The upper, fixed contact of a vacuum interrupter is held by this stem, which also leads its current out to the line terminal.

Heights are from the contact's back face:

- Contact: a central socket, 12 mm across and 3 mm deep.
- End cap: thin steel, 1.5 mm, with a 30 mm hole; inner face at 42.5 mm. The joint must hold a vacuum. A shield with a 43 mm hole lies against that face.
- Brass bush, bore 20.6 mm, from 46 to 58 mm. It takes the contact force of 2,000 N upward. Its top has a recess for the O-ring, 23.2 mm across and 3.5 mm deep.
- Washer and M20 x 1.5 nut on the bush, up to 71 mm. A 20 x 2 mm O-ring is slipped over the stem into the bush.
- Terminal clamp, bore 18 mm, from 72 to 88 mm. A jumper pulls it down with 300 N, 60 mm off the axis.
- Current: 630 A; 20 kA for 4 s.

Make 4,500 a year.

The contact force must not pass through the thin end cap. The stem therefore has a 30 mm shoulder that ends 2 mm above the cap and bears on the bush: 2,000 N on 371 mm² is 5.4 MPa. A 40 x 4 mm flange lies under the cap for the vacuum-tight braze, and passes through the shield's hole.

I chose oxygen-free copper, as it gives off little gas in the furnace and in the vacuum. All diameters are turned from bar in line.

The smallest section that carries current is the 18 mm tip, with 254 mm². It sees 630 / 254 = 2.5 A/mm² in service and 79 A/mm² at 20 kA; its heating over 4 s is to be tested. The jumper bends it with 300 N x 60 mm = 18 N m, or 31 MPa, about half of what brazed, soft copper bears.

A 20° cone between the 18 and 20 mm diameters leads the O-ring on without a sharp step. Two flats, 16 mm apart, stand clear above the clamp. A spanner there holds the stem while the nut is tightened, so that the cap isn't twisted.

The part in CadQuery (millimetres):

```python
"""Fixed stem. Its O-ring drops over the tip, and a cone opens it to the stem's size; it is greased, and the thread is taped while it passes."""

import math
import cadquery as cq

PLAY = 0.05  # comes off the spigot and the shoulder, as room for the braze
FLOAT = 0.2  # between the spigot's end and the floor of the contact's socket
SEAL_LEAD, SEAL_LEAD_R = math.tan(math.radians(20)), 1  # slope of an O-ring's lead-in, and the radius at its crest: ISO 3601-2
THIN = 1.5
TERMINAL_Z = 676
BORE_TOP = 650
BOTTLE_TOP = 648
END_CAP_HOLE = 30
CONTACT_T = 8
FIXED_FACE = 596
STEM_D = 20
STEM_TOP = 705
STEM_TIP_D = 18
SPIGOT_D = 12
SPIGOT_L = 3
SPANNER = 16
SPANNER_L = 8


def steps(start, *lands):
    """The corners of a stepped round profile from z = start: each land is (diameter, z at its end)."""
    corners = []
    for d, end in lands:
        corners += [(d / 2, start), (d / 2, end)]
        start = end
    return corners


back, lead = FIXED_FACE + CONTACT_T, (STEM_D - STEM_TIP_D) / 2 / SEAL_LEAD
foot = back - SPIGOT_L + FLOAT

part = (
    cq.Workplane("XZ", origin=(0, 0, -back))
    .polyline([
        (0, foot),
        *steps(foot, (SPIGOT_D - PLAY, back), (26, BOTTLE_TOP - 5.5), (40, BOTTLE_TOP - THIN), (END_CAP_HOLE - PLAY, BORE_TOP)),
        *steps(BORE_TOP, (STEM_D, TERMINAL_Z - lead)),
        *steps(TERMINAL_Z, (STEM_TIP_D, STEM_TOP)),
        (0, STEM_TOP),
    ])
    .close()
    .revolve(360, (0, 0, 0), (0, 1, 0))
)
part = part.edges(cq.selectors.NearestToPointSelector((0, 0, TERMINAL_Z - lead - back))).fillet(SEAL_LEAD_R)
part = part.faces("<Z or >Z").edges().chamfer(0.5)

flats = (
    cq.Workplane("XY", origin=(0, 0, STEM_TOP - SPANNER_L - back))
    .pushPoints([(0, side * (SPANNER / 2 + 10)) for side in (-1, 1)])
    .rect(40, 20)
    .extrude(SPANNER_L)
)

result = part.cut(flats)
```
